Background: a 3 to 4 kg sheet-steel side panel on a factory vehicle is pulled off by hand for service. This part gives the fingertips something to hook into.

Requirements, from the middle of the panel's opening:

- The opening is 50 mm wide and 180 mm high, with R6 corners. The part closes it from behind and is fixed there for good.
- Behind the part sits a shallow finger pocket, 180 mm high and 8 mm deep inside, with sides that slope in at 45°. Its two mounting flanges, each 12 mm wide, start 18 mm either side of the centreline and need a flat surface.
- Fingertips of one hand must enter; the panel is pulled outwards with up to 100 N.
- No sharp edge where fingers go.
- Painted with the panel, used indoors.
- Yearly need: 240.

Fingers need a long, narrow mouth with a firm edge, so the part is a flat plate with one upright slot, 20 mm wide and 155 mm high with round ends. That is long enough for four fingertips and leaves flat metal on both sides for the pocket's flanges. A mouth of 11 mm would be too narrow: even the standard test finger is 12 mm thick, and many adults' fingertips are thicker, so they would jam in it and couldn't hook behind its edge. The 20 mm slot lets them in, and still leaves 8 mm of flat metal between it and each flange. But they can't yet turn behind the edge and get a hold: the pocket is only 8 mm deep there, and its sloping sides take even that away towards the flanges. So the pocket's designer is asked to make it 16 mm deep inside, as 12 mm would jam the thicker fingertips again, with square sides, and with closed ends that keep fingers from slipping out behind the panel. The panel's designer is asked to move the opening, and the plate and pocket with it, 30 mm towards the panel's middle, clear of the moving steering parts behind them. The plate's own shape suits both changes. Whether large hands then hook in well is still to be tried on a sample.

At 78 × 204 mm the plate overlaps the opening by 14 mm at the sides and 12 mm at top and bottom, enough for a weld seam from behind. It is laser cut from 1.9 mm DC01, which welds to a thin steel panel without trouble and takes the same paint.

A 100 N pull on one side of the slot acts 15 mm from the opening's edge. Over the slot's 155 mm length that bends the sheet to about 16 MPa, so it needs no rib or fold. The edges of the slot and of the plate's whole outline are broken by 0.3 mm on both faces, as the chamfer at the top and bottom runs on round the corners and down the long sides.

The part in FreeCAD (millimetres):

```python
"""Grip plate."""

import FreeCAD as App
import Part
from FreeCAD import Vector

SKIN = 1.9
EDGE_BREAK = 0.3
GRIP_SIZE = (50, 180)
GRIP_SLOT = (20, 155)  # many fingertips are over 12 thick


def slab(size, radius, start, end):
    """Rectangle with round corners, extruded between two heights."""
    box = Part.makeBox(size[0], size[1], end - start, Vector(-size[0] / 2, -size[1] / 2, start))
    corners = [e for e in box.Edges if e.BoundBox.ZLength > (end - start) / 2]
    return box.makeFillet(radius, corners)


def slot(size, height):
    """Slot with round ends, long side along Y."""
    r = size[0] / 2
    y = size[1] / 2 - r
    outline = Part.Wire([
        Part.LineSegment(Vector(r, -y, 0), Vector(r, y, 0)).toShape(),
        Part.Arc(Vector(r, y, 0), Vector(0, y + r, 0), Vector(-r, y, 0)).toShape(),
        Part.LineSegment(Vector(-r, y, 0), Vector(-r, -y, 0)).toShape(),
        Part.Arc(Vector(-r, -y, 0), Vector(0, -y - r, 0), Vector(r, -y, 0)).toShape(),
    ])
    return Part.Face(outline).extrude(Vector(0, 0, height))


def cut_edges(piece):
    """The square edges that the laser leaves on both faces of a sheet."""
    return [e for e in piece.Edges if e.BoundBox.ZLength < 0.01]


def break_edges(piece, edges, size):
    """The chamfer runs on round the round corners. A size of 0 leaves the piece as it is cut."""
    return piece.makeChamfer(size, edges) if size else piece


plate = slab((GRIP_SIZE[0] + 28, GRIP_SIZE[1] + 24), 6, 0, SKIN)
plate = plate.cut(slot(GRIP_SLOT, SKIN))
plate = break_edges(plate, cut_edges(plate), EDGE_BREAK)

result = plate
Part.show(result)
```
